An ink cassette of 4.6 kg is dropped into our floor robot by hand and has to rest at the right height on each side. Design the support; there are two in a robot, 40 a year.

Distances run rearward from the drive axle. The support screws down with two M6 at −100 and 50, through the deck into a bar 20 mm wide. The cassette's plate overlaps the deck by the same 20 mm and must lie 10 mm above it, with nothing standing proud except a locating pin at −25. The pin has a foot 8.03 mm in diameter and 9 long, to be pressed into an 8 mm hole. The plate reaches from −138 to 76. In a collision each pin is pushed along the robot with 215 N.

Flat bar of 20 x 10 mm already has the height and the width, so the shop saws 6061 to 195 mm and leaves the top as it comes. The rail runs from −125 to 70 and carries nearly the whole side of the plate.

An M6 socket head is 6 mm high. Counterbores 11 mm wide and 6.5 deep sink it by half a millimetre and leave 3.5 mm of metal under it.

The pin's hole is reamed to 8 H7 right through, which leaves the foot 0.015 to 0.03 mm of press. With 9 mm of foot pressed in, 215 N averages only 3 MPa on the hole's wall, so aluminium needs no bush. The counterbores are milled and the pin hole is reamed in one clamping, which keeps the pin true to the screws. All the holes lie on the centreline, so the same rail serves left and right.

The model, in FreeCAD:

```python
"""Cassette rail."""

import FreeCAD as App
import Part
from FreeCAD import Vector

DOWN = Vector(0, 0, -1)
CLEAR = {3: 3.4, 4: 4.5, 5: 5.5, 6: 6.6, 8: 9}

MEMBER_W = 20
MEMBER_FRONT = -125
RAIL_H, RAIL_REAR, RAIL_SCREW_Y, PIN_Y = 10, 70, (-100, 50), -25
PIN_FOOT_D = 8


def from_top(points, z, d, depth):
    return [Part.makeCylinder(d / 2, depth, Vector(x, y, z), DOWN) for x, y in points]


screw_points = [(0, y) for y in RAIL_SCREW_Y]
RAIL_HOLES = (from_top(screw_points, RAIL_H, CLEAR[6], RAIL_H) + from_top(screw_points, RAIL_H, 11, 6.5)
              + from_top([(0, PIN_Y)], RAIL_H, PIN_FOOT_D, RAIL_H))

rail = Part.makeBox(MEMBER_W, RAIL_REAR - MEMBER_FRONT, RAIL_H, Vector(-MEMBER_W / 2, MEMBER_FRONT, 0))
for hole in RAIL_HOLES:
    rail = rail.cut(hole)

result = rail.removeSplitter()
Part.show(result)
```
